The gear case of a camera head's pan axis is open at the bottom. This plate shuts it, keeps the grease in and carries a slip ring. It is inside the robot's closed body, where light alloy is allowed.

From the pan axis, in mm:

- The case's underside is a round of radius 48, joined by tangents to an arm from x 16 to 58 and y −54 to 26. Two tool holes in the arm must also be covered.
- M4 threads in the case: (0, 41), (−41, 0), (0, −41), (52, −32), (52, 18).
- Slip ring: its body, 15.6 across, goes up through the middle. Its flange below is 2.5 thick, with three M3 × 8 screws on a 24 circle.
- The plate passes earth current from the case to a lead under one of its M4 screws.
- No load to speak of. 100 a year.

Thickness is the main choice, and the slip ring's screws make it. Nuts inside a greased gear case would be awkward, so the M3 threads are in the plate itself. At 5 mm they have ten turns. An M3 × 8 screw passes the 2.5 mm flange and ends half a millimetre above the plate.

Bare 5052 aluminium gives the earth lead good contact, and as sheet it needs only laser cutting, then drilling and tapping in a jig.

The outline repeats the case's underside, arm included, so one flat joint shuts the whole underside, and the tool holes with it. Sealant in the joint keeps the grease in there. The gap round the slip ring and the three M3 threads also lead out of the case, so the slip ring's flange is laid on sealant too, and its screws go in with thread lock.

The middle hole is 16 mm, 0.2 mm clear all round the slip ring, and 2.5 mm of metal remains between it and each thread. The five screw holes are 4.5 mm, enough to take up the scatter of the threads in the case.

The part in build123d (millimetres):

```python
"""Drive plate. Shuts the pan case from below, and carries the slip ring."""

from math import acos, atan2, cos, degrees, hypot, radians, sin
from build123d import *

SCREW = {3: (0.5, 3.4, 5.5, 6.2), 4: (0.7, 4.5, 7, 8), 5: (0.8, 5.5, 8.5, 9.5), 6: (1, 6.6, 10, 11), 8: (1.25, 9, 13, 15), 10: (1.5, 11, 16, 18), 16: (1.5, 17.5, 24, 26)}
WORM_GAP = 37.1
CARRIER_HALF = 21
MOTOR_Z = -54
PAN_BODY_D = 96
CASE_END = 26
DRIVE_PLATE_T, DRIVE_PLATE_SCREWS = 5, [(0, 41), (-41, 0), (0, -41), (52, -32), (52, 18)]
SLIP_RING = (15.6, 30)
SLIP_RING_PCD = 24


def circle_of(diameter, count, first=0, about=(0, 0)):
    turns = [radians(first + 360 * k / count) for k in range(count)]
    return [(about[0] + diameter / 2 * cos(a), about[1] + diameter / 2 * sin(a)) for a in turns]


def prism(sketch, low, high, plane=Plane.XY, mode=Mode.ADD, taper=0):
    extrude(plane.offset(low) * sketch, high - low, dir=plane.z_dir, taper=taper, mode=mode)


def rod(d, low, high, places=((0, 0),), plane=Plane.XY, mode=Mode.ADD):
    with Locations(plane.offset((low + high) / 2)), Locations(*places):
        Cylinder(d / 2, abs(high - low), mode=mode)


def bore(d, low, high, places=((0, 0),), plane=Plane.XY):
    rod(d, low, high, places, plane, Mode.SUBTRACT)


def case_outline():
    """Seen from above, about the pan axis: a round, and on its tangents the arm that holds the worm."""
    r, near, far = PAN_BODY_D / 2, (WORM_GAP - CARRIER_HALF, MOTOR_Z), (WORM_GAP + CARRIER_HALF, CASE_END)
    first, last = (circle_of(2 * r, 1, degrees(atan2(y, x) + side * acos(r / hypot(x, y))))[0] for (x, y), side in ((near, -1), (far, 1)))
    with BuildSketch() as case:
        with BuildLine():
            Polyline(first, near, (far[0], MOTOR_Z), far, last)
            ThreePointArc(last, (-r, 0), first)
        make_face()
        fillet(case.vertices().sort_by_distance(far)[0], 8)
    return case.sketch


with BuildPart() as plate:
    prism(case_outline(), 0, DRIVE_PLATE_T)
    bore(SCREW[4][1], 0, DRIVE_PLATE_T, DRIVE_PLATE_SCREWS)
    bore(SLIP_RING[0] + 0.4, 0, DRIVE_PLATE_T)
    bore(3, 0, DRIVE_PLATE_T, circle_of(SLIP_RING_PCD, 3, 60))

result = plate.part
```
